Inside a robot's base, a wheel 80 mm in diameter and 19 mm wide stands through an 82.5 x 24 mm slot in the floor plate, and the electrics around it must be shielded from what the wheel throws up. Taking the plate's upper face below the wheel's middle as datum, the axle lies 12 mm up and moves 2.6 mm up and down; a steel beam 50.8 mm wide and 15.9 mm thick comes in from the inboard side, centred on the axle and moving with it, and the edge of the outer skirt's flange lies 13 mm outboard. The shield carries no load but splashes and grit, must lift off for work on the wheel, and is needed 40 times a year.

With no load to carry and only 40 a year, a PETG print with 2 mm walls is enough, and a mould would never pay. PETG also stands water and grit.

The skirt stops what flies outboard, so the well is open there and ends level with the wheel's face. A wall there would reach 14 mm out and foul the flange. But the skirt leans, and leaves a gap round the well's open end, from 19 mm wide at the plate to 3 mm at the roof, through which splashes and grit would reach the electrics. The well can't reach out to close it: the skirt is lowered over the well, and its flange would catch on anything more than 13 mm out. So the skirt's designer is asked for a closed-cell foam strip, without which the well doesn't meet the brief: stuck inside the skirt along the well's edge, 10 mm wide from 1 mm inside the well's inner face outward, and 21 mm deep at the plate to 5 mm at the roof. The well squeezes it by nearly 2 mm, so it still seals with the skirt 1 mm out of place. Its feet are stepped by the flange's 1.2 mm, to close on the plate too. It comes away with the skirt, and leaves the well free to lift off.

Inside it keeps 2.5 mm round the wheel, and 5.5 mm at the roof, of which 2.9 mm remains when the wheel rises. The roof's shoulders lean 45 degrees, so the well prints upside down on its roof without support inside.

The beam enters through a window 53.8 mm wide and 24 mm high, with 1.5 mm free on each side and room above for its rocking. That leaves 4 mm open above the beam and 4 mm below it, through which splashes and grit pass too. So a collar of 1 mm rubber must also be added to the design: pushed tight over the beam's end, against the outside of the inboard wall, 60 mm wide, and reaching from 10 mm above the beam to 7 mm below it, where it bends on the plate. It moves with the beam and keeps the window covered. The model below still lacks the collar, and the skirt still lacks the foam strip. Two 8 mm bosses stand outside the inboard wall, 70 mm apart, and take tapping screws from below the plate. In the print their flat ends start in the air, 10 mm out from the wall, and need support.

The part in CadQuery (millimetres):

```python
"""Castor well. Shields the electrics from a castor. It straddles the beam toward -y, and is open toward the skirt, which still needs a foam strip to seal the well's edge. z = 0 stands on the floor plate."""

from math import radians, tan
import cadquery as cq

PILOT_D, PILOT_DEPTH = 2.5, 10  # for 2.9 tapping screws in printed pieces
WALL = 2  # of printed pieces
FLOOR = 28
TYRE_ROOM = 2.5
CASTOR_D = 80
CASTOR_W = 19
BEAM_W = 50.8
WELL_PITCH, WELL_INSET, WELL_BOSS, WELL_WINDOW, WELL_RISE = 70, 20, 8, 52, 3  # the rise is room for the beam's rocking
PIVOT_Z = CASTOR_D / 2
CASTOR_ROOM = CASTOR_W + 2 * TYRE_ROOM


def pair(pitch, at=(0, 0)):
    return [(at[0] + i * pitch / 2, at[1]) for i in (-1, 1)]


WELL_SCREWS = pair(WELL_PITCH, (0, -WELL_INSET))


def hood(reach, back):
    """A block with chamfered top corners, from the skirt side to y = -back."""
    height = PIVOT_Z - FLOOR + WELL_RISE + reach
    return (
        cq.Workplane("XZ", origin=(0, CASTOR_W / 2, 0))
        .center(0, height / 2)
        .rect(2 * reach, height)
        .extrude(CASTOR_W / 2 + back)
        .edges("|Y and >Z")
        .chamfer(reach * (1 - tan(radians(22.5))))
    )


r, half = CASTOR_D / 2 + TYRE_ROOM, CASTOR_ROOM / 2

bosses = cq.Workplane("XY").pushPoints(WELL_SCREWS).circle(WELL_BOSS / 2).extrude(PILOT_DEPTH + WALL)
webs = (
    cq.Workplane("XY")
    .pushPoints(pair(WELL_PITCH, (0, -(WELL_INSET + half) / 2)))
    .rect(WELL_BOSS, WELL_INSET - half)
    .extrude(PILOT_DEPTH + WALL)
)
window = cq.Workplane("XY").center(0, -half).rect(BEAM_W + 3, CASTOR_ROOM).extrude(WELL_WINDOW - FLOOR)
pilots = cq.Workplane("XY").pushPoints(WELL_SCREWS).circle(PILOT_D / 2).extrude(PILOT_DEPTH)

result = (
    hood(r + WALL, half + WALL)
    .cut(hood(r, half))
    .union(bosses)
    .union(webs)
    .cut(window)
    .cut(pilots)
)
```
